This is the lowest tray of a three-tray tool cart. It holds tools and also carries the wheels. Sizes run from the centre of its underside: x lengthwise, y across, z up.

- Four angle posts wrap its corners. Their inside faces lie at x = ±395 and y = ±187.5 mm, with a 1.2 mm inside corner radius; their flanges reach 31.8 mm from each corner.
- M6 screws pass through the posts at z = 25, at x = ±373.2 on the sides and y = ±168.7 on the ends.
- Four castor plates, 92 × 60 mm, sit underneath at x = ±320, y = ±150. Each takes M8 bolts on 76 × 44.5 mm centres.
- Load: 330 N spread over the floor; 190 N down each post, and 270 N more at the two on the −x end when someone leans on the handle there; up to 690 N from a wheel.
- Sides at least 70 mm high, edges safe for hands, mass at most 3.3 kg; oily, damp air.
- 20,000 a year, plus 20,000 of a wheel-less tray with the same posts but screws at z = 51.

The deep sides work as beams. An 88 mm wall in 0.7 mm DC01 steel, carrying half the floor load between wheels 640 mm apart, sees 165 × 640 / 8 / 903 = 15 MPa from that load. The posts stand up to 103 mm beyond the wheels, and at 460 N each they bend it the other way, to about 460 × 103 / 903 = 52 MPa. The floor around a wheel may take a slight set at 690 N, which needs a test. In 1.0 mm sheet the tray would weigh about 4 kg, which is too much.

The blank is pierced and notched in a die and brushed on both faces, its rims are curled, its walls folded and the whole powder coated. The wheel-less tray can use the same die, so both get 7 mm holes at 25 and 51 mm; only this one gets the sixteen 9 mm castor holes.

The 6 mm rim rolls outward and turns its cut edge to the wall. It stops 35.8 mm from each corner, 4 mm clear of the post, and the wall behind the post is a flat seat 81 mm high. Walls end 1.2 mm short of the corner to clear the post's radius, and 3.5 mm reliefs free the folds at the floor. The seats' top edges and the rims' cut ends have no roll to cover them: left square, they would be 0.7 mm sheet within reach of a hand, and not safe. So the brushing, done while the blank is flat and every edge can be reached, takes off the burr and rounds the cut edges to at least 0.2 mm on both faces. Powder also covers a rounded edge better than a sharp one, which helps against the damp.

The model, in FreeCAD:

```python
"""Bottom tray. The rounds brushed on its cut edges, at least 0.2 on both faces, are left off."""

import math

import FreeCAD as App
import Part
from FreeCAD import Vector

TRAY_L, TRAY_W, TRAY_H = 790, 375, 88
TRAY_T, TRAY_R = 0.7, 0.8  # sheet and inside bend radius
CURL_D = 6  # the rim is rolled outward, and its cut edge faces the wall
SLIT = 1.2  # each wall ends this far from the corner, which stays open
RELIEF = 3.5  # bend relief at the floor's corners
CURL_GAP = 4  # between a rolled rim and a post
SEAT_H = 81  # wall height behind a post
UPPER_HOLE_Z, LOWER_HOLE_Z = 51, 25  # screw holes over the underside: for the upper trays, for the bottom tray
PAN_HOLES = (LOWER_HOLE_Z, UPPER_HOLE_Z)  # the middle and the bottom tray are one pan, with both
POST_W = 33
POST_T = 1.2
HOLE_D = 7
SIDE_ROW, END_ROW = 23, 20  # from the corner; they differ, so that a post turned the wrong way doesn't take the trays' screws
CASTOR_X = 320
CASTOR_Y = 150  # each plate's edge and outer bolts lie at the foot of a long wall, which takes the wheel's load and knocks
BOLT_X, BOLT_Y, BOLT_HOLE = 76, 44.5, 9
FRAME_X, FRAME_Y = TRAY_L / 2 + POST_T, TRAY_W / 2 + POST_T  # the posts' outer faces
SCREW_X, SCREW_Y = FRAME_X - SIDE_ROW, FRAME_Y - END_ROW
SHORT_CURL = POST_W - POST_T + CURL_GAP  # where the lower trays' rims end, from the corner
X, Y = Vector(1, 0, 0), Vector(0, 1, 0)


def tray_section(across, span):
    """Half of the floor, a wall and its rolled rim."""
    bend_r, curl_r = TRAY_R + TRAY_T, CURL_D / 2
    wall, rim_z = span / 2 - TRAY_T, TRAY_H - curl_r
    curl_x, inner_r = wall + curl_r, curl_r - TRAY_T
    bend_x = span / 2 - bend_r
    diagonal = math.sqrt(0.5)

    def line(*points):
        return Part.LineSegment(*[across * x + Vector(0, 0, z) for x, z in points]).toShape()

    def arc(*points):
        return Part.Arc(*[across * x + Vector(0, 0, z) for x, z in points]).toShape()

    edges = [
        line((0, 0), (bend_x, 0)),
        arc(
            (bend_x, 0),
            (bend_x + bend_r * diagonal, bend_r - bend_r * diagonal),
            (span / 2, bend_r),
        ),
        line((span / 2, bend_r), (span / 2, rim_z)),
        arc(
            (span / 2, rim_z),
            (curl_x + inner_r * diagonal, rim_z + inner_r * diagonal),
            (curl_x, rim_z - inner_r),
        ),
        line((curl_x, rim_z - inner_r), (curl_x, rim_z - curl_r)),
        arc(
            (curl_x, rim_z - curl_r),
            (curl_x + curl_r * diagonal, rim_z + curl_r * diagonal),
            (wall, rim_z),
        ),
        line((wall, rim_z), (wall, bend_r)),
        arc(
            (wall, bend_r),
            (bend_x + TRAY_R * diagonal, bend_r - TRAY_R * diagonal),
            (bend_x, TRAY_T),
        ),
        line((bend_x, TRAY_T), (0, TRAY_T)),
        line((0, TRAY_T), (0, 0)),
    ]
    return Part.Face(Part.Wire(edges))


def wall_pair(across, along, span, length):
    section = tray_section(across, span).translated(along * (-length / 2))
    half = section.extrude(along * length)
    return half.fuse(half.mirror(Vector(0, 0, 0), across)).removeSplitter()


def corner_boxes(reach, z, height):
    return [
        Part.makeBox(2 * reach, 2 * reach, height, Vector(x - reach, y - reach, z))
        for x in (-TRAY_L / 2, TRAY_L / 2)
        for y in (-TRAY_W / 2, TRAY_W / 2)
    ]


def folded_tray(hole_heights):
    long_walls = wall_pair(Y, X, TRAY_W, TRAY_L - 2 * SLIT)
    end_walls = wall_pair(X, Y, TRAY_L, TRAY_W - 2 * SLIT)
    reliefs = corner_boxes(RELIEF, 0, RELIEF)
    # flat seats for the posts
    seats = corner_boxes(SHORT_CURL, SEAT_H, TRAY_H)
    tray = long_walls.fuse(end_walls).removeSplitter().cut(reliefs).cut(seats)
    for across, along, place in ((X, Y, SCREW_X), (Y, X, SCREW_Y)):
        screws = [
            Part.makeCylinder(
                HOLE_D / 2,
                2 * TRAY_L,
                across * x + along * -TRAY_L + Vector(0, 0, z),
                along,
            )
            for z in hole_heights
            for x in (-place, place)
        ]
        tray = tray.cut(screws)
    return tray


pan = folded_tray(PAN_HOLES)

# the castors' plate pattern
bolts = [
    Part.makeCylinder(BOLT_HOLE / 2, 2 * TRAY_H, Vector(x + dx, y + dy, -TRAY_H))
    for x in (-CASTOR_X, CASTOR_X)
    for y in (-CASTOR_Y, CASTOR_Y)
    for dx in (-BOLT_X / 2, BOLT_X / 2)
    for dy in (-BOLT_Y / 2, BOLT_Y / 2)
]

result = pan.cut(bolts).removeSplitter()
Part.show(result)
```
